The shaft of a direct-drive drone motor joins the propeller and the rotor's cap to two ball bearings. Heights are from the motor's mounting face.

- Bearings: 8 mm bore, 11.5 mm inner ring diameter, at 7 to 13 mm and 39 to 45 mm.
- A wave spring, 8.4 x 11.5 mm, presses down on the upper inner ring with 40 N when it is 2.4 mm high. The shaft must back it.
- Rotor cap: 8 mm bore, hub from 48.5 to 58 mm, pressed on for good.
- Propeller: 14 mm high, 6.1 mm bore, clamped on the cap by an M6 lock nut 9 mm high. Dowels in the cap carry the torque.
- At the foot, an M4 x 8 screw and a 0.8 mm washer hold the lower inner ring.
- Pull: 100 N upward, up to 10,200 rpm.
- Outdoors, without seals.
- 1,800 a year.

Lift pulls this shaft upward, and everything on it has to run true. It is turned from both ends in 420 stainless, which resists weather and can be hardened. The two seats are then ground in one holding, so bearings and cap share an axis.

The lower seat is 7.99 mm and slides in the bearings, so the spring can take up their play. The upper seat is 8.03 mm, a 0.03 mm press for the cap. Between them a collar, 1.1 mm thick, stops the cap on one side and backs the spring on the other. At 11.5 mm it matches the inner ring.

The upper seat ends 0.5 mm below the cap's top, so the nut clamps the propeller on the cap and not on the shaft's shoulder. The M6 stud runs to 83 mm, 2 mm past the nut, with 14 mm of thread.

The foot is tapped M4, 9 mm deep. Lift and preload together put 140 N / 8.8 mm² = 16 MPa in that screw.

The part in build123d (millimetres):

```python
"""Motor shaft. Thrust goes through the screw and washer at its foot into the lower bearing; a wave spring under the collar preloads the pair. Dowels carry the propeller's torque."""

import math
from build123d import *

TAP_DRILL = {2: 1.6, 3: 2.5, 4: 3.3}
PITCH = {2: 0.4, 3: 0.5, 4: 0.7, 6: 1}
MOTOR_H = 58
BEARING_BORE = 8
BEARING_W = 6
BEARING_Z = (7, 39)
COLLAR_D = 11.5
COLLAR_T = 1.1
PRESS = 0.03
JOURNAL_PLAY = 0.01
SPRING_FITTED = 2.4
SHAFT_FOOT = BEARING_Z[0]
SHAFT_TOP = 83
STUD_D = 6
END_THREAD = 9
LEAD_IN = 0.4
TUBE_TOP = BEARING_Z[1] + BEARING_W
COLLAR_Z = TUBE_TOP + SPRING_FITTED
CAP_UNDER = COLLAR_Z + COLLAR_T


def half_section(points):
    """A profile of (radius, z) points, ready to revolve about Z."""
    with BuildSketch(Plane.XZ) as sketch:
        Polygon(*points, align=None)
    return sketch.sketch


def tapped(size, depth):
    """A blind tapped hole from z = 0 downward: the thread, and the drill's run beyond it."""
    drill, end = TAP_DRILL[size] / 2, depth + 3 * PITCH[size]
    with BuildPart() as hole:
        revolve(half_section([(0, 0), (size / 2, 0), (size / 2, -depth), (drill, -depth), (drill, -end), (0, -end - drill * math.tan(math.radians(20)))]), Axis.Z)
    return hole.part


def shaft_profile():
    journal, seat, stud, c, step = (BEARING_BORE - JOURNAL_PLAY) / 2, (BEARING_BORE + PRESS) / 2, STUD_D / 2, LEAD_IN, MOTOR_H - 0.5
    lower = [(journal - c, SHAFT_FOOT), (journal, SHAFT_FOOT + c), (journal, COLLAR_Z), (COLLAR_D / 2, COLLAR_Z)]
    upper = [(COLLAR_D / 2, CAP_UNDER), (seat, CAP_UNDER), (seat, step - 1), (seat - c, step), (stud, step), (stud, SHAFT_TOP - 0.7), (stud - 0.7, SHAFT_TOP)]
    return lower, upper


lower, upper = shaft_profile()
with BuildPart() as shaft:
    revolve(half_section([(0, SHAFT_FOOT), *lower, *upper, (0, SHAFT_TOP)]), Axis.Z)
    with Locations((0, 0, SHAFT_FOOT)):
        add(tapped(4, END_THREAD), rotation=(180, 0, 0), mode=Mode.SUBTRACT)

result = shaft.part
```
